Design the platform for the electronics in a blimp's gondola. It sits between two side plates whose inner faces are 170 mm apart, and also ties them together.

Datum is the middle of its top face, with x aft and y to starboard. Each plate has 4.1 mm holes at x ±100, 15 mm below that face.

Three boards stand on M3 pillars:
- power board, 140 x 46, centre (-40, -42), holes 130 x 36 apart
- servo board, 110 x 76, centre (-55, 24), holes 100 x 66 apart
- vent board, 56 x 54, centre (78, -38), holes 46 x 44 apart

A receiver, 47 x 25, is stuck down at (45, 50). Together they weigh about 0.3 kg, and a hard landing triples that. Gears turn below, from 50 mm under the face. Every gram counts. Twelve a year.

The load is only about 9 N, so stiffness and layout decide the shape. The boards and receiver cover x -110 to 106 and y -65 to 62.5. A web 240 mm long and 170 mm wide holds them all and reaches both side plates.

I laser-cut it from 2 mm 5052-H32 and fold a 24 mm flange down along each side. The flanges take the rivets, stiffen the long edges, and stay 26 mm above the gears. The top is left flat for the boards.

Four 4.1 mm rivet holes, 200 mm apart in each flange, match the plates. Twelve 3.4 mm holes take the pillars' screws from below. Two openings of 60 x 26 mm, under the power and servo boards, and a 30 mm hole near the middle save about 20 g.

The model, in CadQuery:

```python
"""Deck."""

import cadquery as cq

M3_CLEAR = 3.4
RIVET_HOLE = 4.1
SHEET = 2
FRAME_Y = 85
CHANNEL_H = 24
RIVET_H = 15
DECK_L = 240
DECK_RIVET = 100
DECK_HOLE = 30
DECK_HOLE_X = 30
POWER_BOARD, POWER_AT, SERVO_BOARD, SERVO_AT, VENT_BOARD, VENT_AT = (140, 46), (-40, -42), (110, 76), (-55, 24), (56, 54), (78, -38)
BOARD_INSET = 5


def channel(length, thickness):
    """A bent channel; the inside radius of each bend is one thickness."""
    outside = (
        cq.Workplane("XY")
        .box(length, 2 * FRAME_Y, CHANNEL_H, centered=(True, True, False))
        .edges("|X and <Z")
        .fillet(2 * thickness)
    )
    inside = (
        cq.Workplane("XY", origin=(0, 0, thickness))
        .box(length, 2 * (FRAME_Y - thickness), CHANNEL_H, centered=(True, True, False))
        .edges("|X and <Z")
        .fillet(thickness)
    )
    return outside.cut(inside)


def board_holes(size, at=(0, 0)):
    return [(at[0] + i * (size[0] / 2 - BOARD_INSET), at[1] + j * (size[1] / 2 - BOARD_INSET)) for i in (-1, 1) for j in (-1, 1)]


BOARD_POSTS = board_holes(POWER_BOARD, POWER_AT) + board_holes(SERVO_BOARD, SERVO_AT) + board_holes(VENT_BOARD, VENT_AT)


def deck_cuts():
    """The deck is fitted flanges down."""
    posts = (
        cq.Workplane("XY")
        .pushPoints([(x, -y) for x, y in BOARD_POSTS])
        .circle(M3_CLEAR / 2)
        .extrude(SHEET)
    )
    hole = cq.Workplane("XY").center(DECK_HOLE_X, 0).circle(DECK_HOLE / 2).extrude(SHEET)
    windows = (
        cq.Workplane("XY")
        .pushPoints([(SERVO_AT[0], -SERVO_AT[1]), (POWER_AT[0], -POWER_AT[1] - 6)])
        .rect(60, 26)
        .extrude(SHEET)
        .edges("|Z")
        .fillet(10)
    )
    return posts, hole, windows


length = DECK_L
rivet_x = DECK_RIVET

piece = channel(length, SHEET)
for cuts in deck_cuts():
    piece = piece.cut(cuts)

rivets = (
    cq.Workplane("XZ")
    .pushPoints([(-rivet_x, RIVET_H), (rivet_x, RIVET_H)])
    .circle(RIVET_HOLE / 2)
    .extrude(1.5 * FRAME_Y, both=True)
)

result = piece.cut(rivets)
```
